This is the frame of a servo motor: it holds the stator, joins two end shields and sheds the winding's heat to still air. Measure from its front face. The shields' faces are 160 mm apart. Each has a 90.96 mm spigot, 5 mm long, with an O-ring, and a pocket for a 4 mm pin at (45.6, -21). M5 screws enter 12.7 mm in front, at (±45, ±29) and (±29, ±45), and 11 mm behind, at (±45, ±29) only.

The steel stator, 90 ±0.048 mm across, enters from behind, fills 17 to 137 mm and must hold 38 N m when hot. Its front insulators reach 87.8 mm across. Four M8 bolts on a 115 mm circle, on the diagonals of the shield in front, need a clear way for heads and key along the outside. The width may be 115 mm, and we need 5,000 a year.

The bolts need the same clear way over the whole length, so one section serves throughout: a 6063 extrusion, 101 mm across, with a channel in each corner. It is sawn, then faced, bored and tapped at each end.

The stator's seat is 89.9 mm, which grips the stack by 0.1 mm. Aluminium outgrows steel by 11.4 × 10⁻⁶ per kelvin, so that grip is gone about 97 K above room temperature. Retaining compound in the joint then carries the 38 N m, at 0.025 MPa.

Round the stator the wall is 5.0 mm at the channel roots and 5.5 mm at the flats. A step to 88.4 mm stops the stack at 17 mm and still clears the insulators. Behind, the bore opens to 91 mm for the last 20 mm, so the stator starts freely and the spigot finds its register there too. The M5 threads are 15 mm deep, and 1.5 mm of metal remains between thread and channel.

The part in CadQuery (millimetres):

```python
"""Housing."""

from math import radians, tan
import cadquery as cq

AXIS_H = 50.5
CHANNEL, CHANNEL_R, EDGE_R = 33, 8, 1.5             # corner channels for the mounting bolts
SCREW_FAR, SCREW_NEAR = 45, 29
FLANGE_L = 18
HOUSING_L = 160
TUBE_BORE, REGISTER_D, REGISTER_L, LEAD_IN, SEAT_LEAD_IN = 88.4, 91, 6, 0.6, 0.4
REAR_REGISTER_L = 20                                # it guides the stator in and clears the solder pads of the circuit board on the stator's rear end
SCREW_THREAD, SCREW_DRILL = 15, 18
PIN_FIT = 0.02
DOWEL_IN = 5
POCKET_FAR = 45.6
POCKET_NEAR = 21
PIN_D = 4
STACK_AT = 35
STATOR_D = 90
SHRINK_FIT = 0.1
FRONT_SCREWS = [(sx * a, sy * b) for a, b in ((SCREW_FAR, SCREW_NEAR), (SCREW_NEAR, SCREW_FAR))
                for sx, sy in ((1, 1), (-1, 1), (-1, -1), (1, -1))]
REAR_SCREWS = FRONT_SCREWS[:4]
CLOCKING_PIN = (POCKET_FAR, -POCKET_NEAR)


def lean(height, angle):
    return height * tan(radians(angle))


def revolved(corners):
    """A solid of revolution about Z through corners (radius, z)."""
    return cq.Workplane("XZ").polyline(corners).close().revolve(360, (0, 0, 0), (0, 1, 0))


def drilled(drill, depth, thread, thread_depth):
    """A blind hole down from z = 0 with the drill's point, and its thread at the major diameter."""
    return revolved([(0, 0), (thread / 2, 0), (thread / 2, -thread_depth), (drill / 2, -thread_depth),
                     (drill / 2, -depth), (0, -depth - lean(drill / 2, 20))])


seat, shoulder = (STATOR_D - SHRINK_FIT) / 2, STACK_AT - FLANGE_L
register, end = REGISTER_D / 2, HOUSING_L

housing = (
    cq.Workplane("XY")
    .rect(2 * AXIS_H, 2 * CHANNEL).extrude(HOUSING_L)
    .union(cq.Workplane("XY").rect(2 * CHANNEL, 2 * AXIS_H).extrude(HOUSING_L))
)
housing = (
    housing.edges("|Z")
    .filter(lambda e: max(abs(e.Center().x), abs(e.Center().y)) < CHANNEL + 1)
    .fillet(CHANNEL_R)
)
housing = housing.edges("|Z and (>X or <X or >Y or <Y)").fillet(EDGE_R)

# A register at each end, and the stator's seat with its shoulder
housing = housing.cut(revolved([
    (0, 0), (register + LEAD_IN, 0), (register, LEAD_IN), (register, REGISTER_L), (TUBE_BORE / 2, REGISTER_L),
    (TUBE_BORE / 2, shoulder), (seat, shoulder), (seat, end - REAR_REGISTER_L - SEAT_LEAD_IN),
    (seat + SEAT_LEAD_IN, end - REAR_REGISTER_L), (register, end - REAR_REGISTER_L),
    (register, end - LEAD_IN), (register + LEAD_IN, end), (0, end)]))

tapped = drilled(4.2, SCREW_DRILL, 5, SCREW_THREAD)
reamed = drilled(PIN_D - 0.2, DOWEL_IN + 1, PIN_D - PIN_FIT, DOWEL_IN)
for places, z, turn in ((FRONT_SCREWS, 0, 180), (REAR_SCREWS, end, 0)):
    screw_hole = tapped.rotate((0, 0, 0), (1, 0, 0), turn)
    for x, y in places:
        housing = housing.cut(screw_hole.translate((x, y, z)))
    housing = housing.cut(reamed.rotate((0, 0, 0), (1, 0, 0), turn).translate((*CLOCKING_PIN, z)))

result = housing
```
